The tiller's post comes down through a steering head, and something must pass its turning on to the lever below. That's this part, 120 a year.

Take the underside of the lower bearing as zero and measure down. The post's end is 35 in diameter and stops at 44.5. It has a 10 x 8 x 40 key, sunk 5 into it and put in last, from below. A cap and screw under the post draw your part up against the bearing. The housing round the bearing ends at 10 and holds a 48 x 72 x 8 shaft seal, which needs something to run on.

The lever is a 20 plate with its top at 25, and must become one with your part. On it, 120 from the axis, pivots a track bar 28 wide, lying at 14 to 24. The bar's side should stop the steering at 70 degrees. Hand torque is up to 270 N m.

At 70 degrees the bar's middle passes 120 x cos 70 = 41 from the axis. Take off half its width and 27 is left, so a 54 diameter makes the body its own steering stop, with no extra piece.

The part is turned from S355, because it is welded into the lever and a harder steel would need care there. Above the body a 48 neck carries the seal, with a lead-in for the lips. The body ends at 12, which keeps it 2 below the housing.

The weld into the lever needs a groove of its own. A fillet on top would stand in the way of the bar, which lies only 1 above the lever and would stop on the weld short of 70 degrees; below, hub and lever end flush at 45, under the cap. As drawn, the lever's hole is plain and leaves the weld no room. So the lever's designer is asked for a 5 x 45 degree bevel on the lower edge of its hole, which it must have before the two are made; on the hub, such a bevel would come within 1 mm of the keyway. The weld fills that and is dressed flush for the cap, with none on top: 270 N m / 27 mm = 10 kN on 170 x 5 mm is 12 MPa. The bore has only 0.06 of play on the post and the weld may draw it in, so it is cleared to size again after welding.

The length is 45, half a millimetre more than the post reaches, so the cap pulls on the hub and not on the post's end. The keyway is broached right through, since the key enters from below. The key's straight 30 mm stands 3 into the hub: 270 N m / 17.5 mm = 15.4 kN on 90 mm² is 171 MPa, about half the yield.

The model, in OpenSCAD:

```openscad
// Lever hub. Keyed to the tiller post and drawn against its bearings by a cap
// from below; the lower seal runs on its neck, and the track bar meets it at
// full lock. Here z runs up from the hub's lower end; the brief's zero, the
// underside of the bearing, is at z = 45.

$fn = 96;

BEARING_SHOULDER = 48;
SEAL_SEAT = 10;
SEAL_LEAD = [0.8, 1.5];
SHAFT_D = 35;
KEY_W = 10;
KEY_H = 8;
KEY_SEAT = 5;
KEYWAY_TO = SHAFT_D / 2 + KEY_H - KEY_SEAT + 0.3;
LEG_T = 20;
CROWN_Z = 340;
SPINDLE_NECK = 25;
STEER_Z = CROWN_Z + LEG_T + SPINDLE_NECK;
LEVER_HUB_D = 54;

r = SHAFT_D / 2 + 0.03;
outer = LEVER_HUB_D / 2;
top = STEER_Z - CROWN_Z;
neck = top - SEAL_SEAT - 2;
eps = 0.01;

module hub_body() {
    rotate_extrude()
        polygon([
            [r, 0],
            [outer - 1, 0],
            [outer, 1],
            [outer, neck - 1],
            [outer - 1, neck],
            [BEARING_SHOULDER / 2, neck],
            [BEARING_SHOULDER / 2, top - SEAL_LEAD[1]],
            [BEARING_SHOULDER / 2 - SEAL_LEAD[0], top],
            [r + 0.5, top],
            [r, top - 0.5]
        ]);
}

module keyway() {
    translate([0, -KEY_W / 2, -eps])
        cube([KEYWAY_TO, KEY_W, top + 2 * eps]);
}

difference() {
    hub_body();
    keyway();
}
```
